This is the inner half of a toy robot's right foot, which drives on hidden wheels. Widths are from the joint with the outer half, heights from the floor, lengths from the ankle axis. The ankle pin is 3 mm, 37 mm up, and the leg swings on it 10° each way. The leg's ear, up to 25 mm across and centred 5 mm behind the pin, begins 24.6 mm out. A link pin of 3 mm, reaching 6 mm out, stands 18 mm ahead at the same height; its 3.6 mm link rises through the top, and so do two 0.9 mm leads, 13 mm behind.

A 24 mm driven wheel turns 17 mm behind, 12.7 to 18 mm out. A 14 mm free wheel turns 49 mm ahead, 9 to 13 mm out, on a 2 mm pin ending 17.5 mm out. A gear case ends 12.5 mm out and hangs through the sole round the driven axle, to 1.2 mm above the floor; its two screw heads, 4.4 by 1.9 mm, stand 29.1 mm ahead at 27.8 mm up and 13 mm behind at 30.3 mm up. The outer half's two screw posts, 60 mm ahead at 13.5 mm up and 34 mm behind at 11 mm up, reach 1 mm over the joint with 4.6 mm spigots. A trim 1 mm thick is cemented into the outside. If the robot rears, the heel must catch it within 3°. It carries up to 14 N, shared with the outer half; 100,000 are made a year.

Wheels, pins and gear case all lie across the foot, so a half shell in ABS, pulled sideways, forms their seats directly and traps everything when the foot closes. A separate sole would add a joint between the axles and the ankle.

The wall is 2.4 mm and the sole rides 2.5 mm above the floor. Notches from the joint let the wheels and the gear case through. Their front and rear sides lean 4°, so the mould halves can shut along them.

The ankle pin runs in a long boss, bored 3.1 mm at the joint and wider outward for draft. Link pin and free axle end in blind bores. A boss 0.3 mm outside the driven wheel limits its side play. Two sockets of 4.7 mm take the gear case's screw heads and locate it.

A heel skid hangs 0.6 mm above the floor, up to 19.5 mm behind the driven axle, and lands after about 2°. Two wells take 2.6 mm screws, hidden between the feet. A recess 1.06 mm deep on the outside takes the trim and leaves 1.3 mm of wall. Another clears the leg's ear. Alone, it would leave only about 0.6 mm of wall below the ankle, over a patch some 8 mm long, so a flat cone backs it on the inside and keeps 1.4 mm. The cone begins 22.9 mm out, 4.9 mm clear of the driven wheel, and widens outward, so that the mould's core still pulls free.

The part in CadQuery (millimetres):

```python
"""Right foot inner. x runs out from the joint, z up from the floor and y to the rear; the ankle axis is at y = 10."""

import math
import cadquery as cq

WALL = 2.4  # of the shells
SHELL_R = WALL / 2
DRAFT = 1.0
SHUT_OFF = 4.0  # the lean of an edge along which the halves of a mould shut on each other
BOND = 0.06  # gap of a cemented face
ARC = "arc"  # marks the middle point of an arc in an outline
HIP = (10, 159)  # y, z
ANKLE = (HIP[0], 37)  # plumb under the hip, so that both feet stay on the floor through a stride
ANKLE_DISC = (15, ANKLE[1])
EAR_IN = 24.6
ANKLE_D = 25
FOOT_ROWS = [(0, -58, 51, 30.5, 2.15, 3), (12, -58.5, 51, 30.5, 2.15, 3), (19, -57.5, 50.5, 30, 2.15, 3), (28, -52, 49, 28.5, 2.1, 3)]
INSTEP_ROWS = [(10, -56, 47, 28, 2.15, 3), (20, -56, 46, 27.8, 2.15, 3), (28, -53.5, 42, 26, 2.15, 3), (34.5, -44.5, 37, 21.8, 2.2, 3), (39.2, -30.3, 32, 17.5, 2.3, 3), (46, -14, 26, 12, 2.5, 3)]
SOLE_Z, FOOT_TOP = 2.5, 44
FOOT_EDGE = [(-64, SOLE_Z), (56, SOLE_Z), (56, 25), (22, 19), (-6, 17), (-30, 19), (-64, 24)]
TOE_KNOB, TOE_KNOB_WAY = (15.5, -50, 26), (0.56, -0.72, 0.41)
TRIM_TILT, TRIM_T = 45, 1
TRIM_BROW = [(-20, -42), (-20, -24.5), (-9.9, -17.3, ARC), (9, -8), (9, -42)]  # its upper edge, as seen from TRIM_TILT aside of the vertical
TRIM_HEM = [(-31, 43), (-36.3, 35.5), (-33.5, 27, ARC), (-25, 23), (-10, 21.3), (-10, 43)]  # its lower edge, y and z
HEEL_SKID = [(42.5, 3.5), (44, 0.6), (46.5, 0.6), (47.5, 3.5)]  # meets the floor after 2 degrees of rearing
SCREW_D, SCREW_HEAD, SCREW_POST, SCREW_WELL, SCREW_FLOOR = 2.6, 4.9, 5.6, 8.4, 3
FOOT_SCREWS = [(-50, 13.5), (44, 11)]
PIN_SEAT = 2.05
AXLE = (27, 12)
ROAD_AT = 12.7
ROAD_WIDTH = 5.3
FREE_AXLE = (-39, 7)
CASTOR_AT = 9
FOOT_COLUMNS = [(-19.1, 27.8), (23, 30.3)]
FOOT_CASE_HALF = 12.5
CRANK = 18
ANKLE_PIN_D = 3
LINK_HALF = 1.8
LINK_FOOT = (ANKLE[0] - CRANK, ANKLE[1])


def spot(axis, a, b, h):
    """The point at height h along an axis; a and b are the other two coordinates, in the order x, y, z."""
    return cq.Vector(*{"x": (h, a, b), "y": (a, h, b), "z": (a, b, h)}[axis])


def rect(a0, a1, b0, b1):
    return [(a0, b0), (a1, b0), (a1, b1), (a0, b1)]


def outline(nodes, axis, h, inset=0.0):
    """The edges of a closed sketch, set in by inset. A node is a corner (a, b) or the middle of an arc (a, b, ARC)."""
    n, pts = len(nodes), [complex(*p[:2]) for p in nodes]
    mark = [p[2] if len(p) > 2 else 0 for p in nodes]
    hand = math.copysign(1, sum((pts[k - 1].conjugate() * pts[k]).imag for k in range(n)))
    unit = lambda v: v / abs(v)

    def heading(k, step):
        p, q, r = (pts[(k + i * step) % n] for i in range(3))
        if mark[k] == ARC:
            return unit((pts[(k + 1) % n] - pts[k]) * (pts[k] - pts[k - 1]) / (pts[(k + 1) % n] - pts[k - 1]))
        return step * unit((q - p) * (r - p) / (r - q) if mark[(k + step) % n] == ARC else q - p)

    ways = [(heading(k, -1), heading(k, 1)) for k in range(n)]
    moved = [p + inset * hand * 1j * (u + v) / max(1 + (u.conjugate() * v).real, 0.2) for p, (u, v) in zip(pts, ways)]
    at = lambda k: spot(axis, moved[k % n].real, moved[k % n].imag, h)
    return [
        cq.Edge.makeThreePointArc(at(k), at(k + 1), at(k + 2)) if mark[(k + 1) % n] else cq.Edge.makeLine(at(k), at(k + 1))
        for k in range(n)
        if not mark[k]
    ]


def flat_face(edges):
    return cq.Face.makeFromWires(cq.Wire.assembleEdges(edges))


def ruled(*sketches):
    """A ruled loft whose flat sides are true planes."""
    faces = [flat_face(sketches[0]), flat_face(sketches[-1])]
    for low, high in zip(sketches, sketches[1:]):
        for e, f in zip(low, high):
            p, q, r, s = e.startPoint(), e.endPoint(), f.endPoint(), f.startPoint()
            flat = e.geomType() == "LINE" and abs((q - p).cross(s - p).normalized().dot(r - p)) < 1e-8
            faces.append(cq.Face.makeFromWires(cq.Wire.makePolygon([p, q, r, s], close=True)) if flat else cq.Face.makeRuledSurface(e, f))
    return cq.Solid.makeSolid(cq.Shell.makeShell(faces))


def stack(axis, *levels):
    """A ruled loft through sketches (height, nodes, inset)."""
    return ruled(*(outline(nodes, axis, h, *inset) for h, nodes, *inset in levels))


def prism(nodes, axis, start, end, draft=DRAFT, inset=0.0):
    """An extrusion that narrows from start to end by its draft."""
    if not draft:
        return cq.Solid.extrudeLinear(flat_face(outline(nodes, axis, start, inset)), spot(axis, 0, 0, end - start))
    lean = inset + abs(end - start) * math.tan(math.radians(draft))
    return stack(axis, (start, nodes, inset), (end, nodes, lean))


def turned(axis, at, *steps):
    """A revolve through (height, diameter)."""
    ends = [(steps[0][0], 0), *steps, (steps[-1][0], 0)]
    side = (0, 1) if axis == "x" else (1, 0)
    section = cq.Wire.makePolygon([spot(axis, at[0] + side[0] * d / 2, at[1] + side[1] * d / 2, h) for h, d in dict.fromkeys(ends)], close=True)
    return cq.Solid.revolve(cq.Face.makeFromWires(section), 360.0, spot(axis, *at, 0), spot(axis, *at, 1))


def peg(axis, at, d, tip, root, draft=0.6):
    """A round post or cored hole, d across at its tip and wider at its root."""
    return turned(axis, at, (tip, d), (root, d + 2 * abs(root - tip) * math.tan(math.radians(draft))))


def even(rows, count):
    """Rows at even steps, on curves that pass through the given ones and never overshoot them."""
    steps = [math.hypot(b[0] - a[0], max(abs(v - u) for u, v in zip(a[1:], b[1:]))) for a, b in zip(rows, rows[1:])]
    rates = [[(v - u) / h for u, v in zip(a, b)] for a, b, h in zip(rows, rows[1:], steps)]
    slopes = [rates[0], *([2 * p * q / (p + q) if p * q > 0 else 0 for p, q in zip(a, b)] for a, b in zip(rates, rates[1:])), rates[-1]]
    out = []
    for i in range(count):
        s, k = i * sum(steps) / (count - 1), 0
        while k < len(steps) - 1 and s > steps[k]:
            s, k = s - steps[k], k + 1
        t, h = s / steps[k], steps[k]
        out.append([(1 + 2 * t) * (1 - t) ** 2 * a + t * (1 - t) ** 2 * h * p + t * t * (3 - 2 * t) * b + t * t * (t - 1) * h * q for a, b, p, q in zip(rows[k], rows[k + 1], slopes[k], slopes[k + 1])])
    return out


def leaning(rows, k, i):
    a, b = rows[max(k - 1, 0)], rows[min(k + 1, len(rows) - 1)]
    return (b[i] - a[i]) / (b[0] - a[0])


def hull(rows, wall=0.0):
    """Half of a smooth upright body, on the +x side of its seam; wall sets it in, or out if negative."""
    rows, wires = even(rows, 8), []
    for k, (z, a0, a1, depth, *powers) in enumerate(rows):
        a0, a1, depth = (v + way * wall * math.hypot(1, leaning(rows, k, i)) for i, v, way in ((1, a0, 1), (2, a1, -1), (3, depth, -1)))
        depth, lean = max(depth, 1), 0.035 * depth
        turns = [j * math.pi / 200 for j in range(201)]
        full = lambda t: 2 / powers[-1 if t < math.pi / 2 else 0]
        rise = [math.sin(t) ** full(t) if 0 < j < 200 else 0 for j, t in enumerate(turns)]
        fine = [cq.Vector(depth * r, (a0 + a1) / 2 + ((a1 - a0) / 2 - lean * r) * math.copysign(abs(math.cos(t)) ** full(t), math.cos(t)), z) for t, r in zip(turns, rise)]
        run = [0]
        for a, b in zip(fine, fine[1:]):
            run.append(run[-1] + (b - a).Length)
        points = [fine[0]]
        for j in range(1, 12):
            s = run[-1] * j / 12
            i = sum(length <= s for length in run) - 1
            points.append(fine[i] + (fine[i + 1] - fine[i]) * ((s - run[i]) / (run[i + 1] - run[i])))
        points.append(fine[-1])
        slant = 0.035 + max(0, 1 - 3 * depth / (a1 - a0))
        ways = [cq.Vector(way, -slant, 0).normalized() * (run[-1] / 12) for way in (1, -1)]
        curve = cq.Edge.makeSpline(points, tangents=ways, parameters=list(range(13)), scale=False)
        wires.append(cq.Wire.assembleEdges([curve, cq.Edge.makeLine(fine[-1], fine[0])]))
    flank, seam = list(cq.Solid.makeLoft(wires).Faces())[:2]
    ends = [cq.Face.makeFromWires(wire) for wire in (seam.outerWire(), wires[0], wires[-1])]
    return cq.Solid.makeSolid(cq.Shell.makeShell([flank, *ends]))


def one(shape):
    """The main solid of a boolean's result."""
    return max(shape.Solids(), key=lambda s: s.Volume())


def within(shape, other):
    return one(shape.intersect(other))


def notch(start, end, a0, a1, b0, b1):
    """A way through a wall that stands along the pull. One pair of its sides opens toward the start, for the mould to shut along them."""
    depth = abs(end - start)
    wider = depth * (math.tan(math.radians(SHUT_OFF)) - math.tan(math.radians(DRAFT)))
    return stack("x", (start, rect(a0 - wider, a1 + wider, b0, b1)), (end, rect(a0, a1, b0, b1), depth * math.tan(math.radians(DRAFT))))


def wells(spots):
    """Tubes in which the screws' heads lie."""
    return [peg("x", at, SCREW_WELL, -1, 70) for at in spots]


def well_bores(spots):
    """In each well: the socket for the post's spigot, the screw's hole and the room for its head."""
    socket = [(-1, SCREW_POST - 0.8), (1.1, SCREW_POST - 0.8), (1.1, SCREW_D + 0.3)]
    head = [(SCREW_FLOOR, SCREW_D + 0.3), (SCREW_FLOOR, SCREW_HEAD + 0.5), (SCREW_FLOOR + 80, SCREW_HEAD + 2.2)]
    return [turned("x", at, *socket, *head) for at in spots]


def foot_skin(wall=0.0):
    sole = within(hull(FOOT_ROWS, wall), prism(FOOT_EDGE, "x", -1, 34, DRAFT, wall))
    if wall:
        sole = sole.fillet(SHELL_R, [edge for edge in sole.Edges() if edge.Center().x > 1e-3])
    instep = within(hull(INSTEP_ROWS, wall), prism(rect(-70, 60, 10.5, FOOT_TOP), "x", -1, 34, DRAFT, wall))
    return one(sole.fuse(instep))


def trim_outline(inset=0.0):
    """Both of its edges leave the mould toward +x."""
    brow = prism(TRIM_BROW, "z", 18, 52, 0, inset).rotate(cq.Vector(0, 0, 0), cq.Vector(0, 1, 0), TRIM_TILT)
    return within(prism(TRIM_HEM, "x", 2, 34, -DRAFT, inset + 0.3), brow)


def make_right_foot_inner():
    """The half toward +x."""
    face = cq.Plane(origin=TOE_KNOB, xDir=cq.Vector(0, 0, 1).cross(cq.Vector(*TOE_KNOB_WAY)), normal=TOE_KNOB_WAY)
    ring = lambda r, back: cq.Workplane(face).circle(r).val().moved(cq.Location(cq.Vector(-back, 0, 0)))
    nose = within(cq.Solid.makeLoft([ring(5.4, 0), ring(6.1, 22)], True), cq.Solid.makeBox(40, 70, 50, cq.Vector(0, -70, 0)))
    bosses = [
        peg("x", ANKLE, 7, -1, 40),
        peg("x", LINK_FOOT, 6.4, LINK_HALF + 0.2, 40),
        peg("x", FREE_AXLE, 5.4, CASTOR_AT + 4.3, 40),
        peg("x", AXLE, 5, ROAD_AT + ROAD_WIDTH + 0.3, 40),
        *(peg("x", at, 7, FOOT_CASE_HALF + 0.05, 40) for at in FOOT_COLUMNS),
        peg("x", ANKLE_DISC, 23.4, EAR_IN - 1.7, 26, 64),  # a flat cone that keeps 1.4 of wall behind the recess for the leg's ear
    ]
    foot = foot_skin().fuse(nose, peg("x", ANKLE, 8.4, EAR_IN - 0.3, 11), prism(HEEL_SKID, "x", 0, 8)).clean()
    foot = foot.cut(trim_outline().cut(hull(INSTEP_ROWS, TRIM_T + BOND))).clean()
    foot = foot.cut(foot_skin(WALL).cut(*bosses, *wells(FOOT_SCREWS))).clean()
    foot = foot.cut(
        turned("z", (0, 0), (-1.1, 3), (0.3, 8.6)).moved(cq.Location(face)),
        turned("x", ANKLE_DISC, (EAR_IN - 0.3, 22.6), (EAR_IN + 0.8, ANKLE_D + 2.2), (40, ANKLE_D + 2.6)),
        peg("x", ANKLE, ANKLE_PIN_D + 0.1, -0.1, EAR_IN, 0.55),
    ).clean()
    foot = foot.cut(
        peg("x", LINK_FOOT, ANKLE_PIN_D + 0.05, 6.2, LINK_HALF, 0.55),
        peg("x", FREE_AXLE, PIN_SEAT, 17.7, CASTOR_AT + 4, 0.55),
        *(peg("x", at, 4.7, FOOT_CASE_HALF + 3, FOOT_CASE_HALF - 1) for at in FOOT_COLUMNS),
    ).clean()
    foot = foot.cut(*(peg("x", at, d, end, 5) for at, d, end in ((FOOT_COLUMNS[0], 3.8, 20.5), (FOOT_COLUMNS[1], 3.8, 18.8), (LINK_FOOT, 2.4, 15.6), (AXLE, 1.8, 25)))).clean()
    wheel_way = notch(-1, ROAD_AT + ROAD_WIDTH + 1.2, AXLE[0] - 11.5, AXLE[0] + 11.5, 0, 6.5)
    castor_way = notch(-1, CASTOR_AT + 4.25, FREE_AXLE[0] - 7.4, FREE_AXLE[0] + 7.2, 0, 5.5)
    link_way = prism(rect(LINK_FOOT[0] - 7.5, LINK_FOOT[0] + 6, 38.5, 48), "x", -1, LINK_HALF + 0.15)
    foot = foot.cut(wheel_way, castor_way, link_way, prism(rect(20.5, 25.5, 39, 48), "x", -1, 2.5)).clean()
    foot = foot.cut(*well_bores(FOOT_SCREWS)).clean()
    return cq.Workplane(obj=foot)


result = make_right_foot_inner()
```
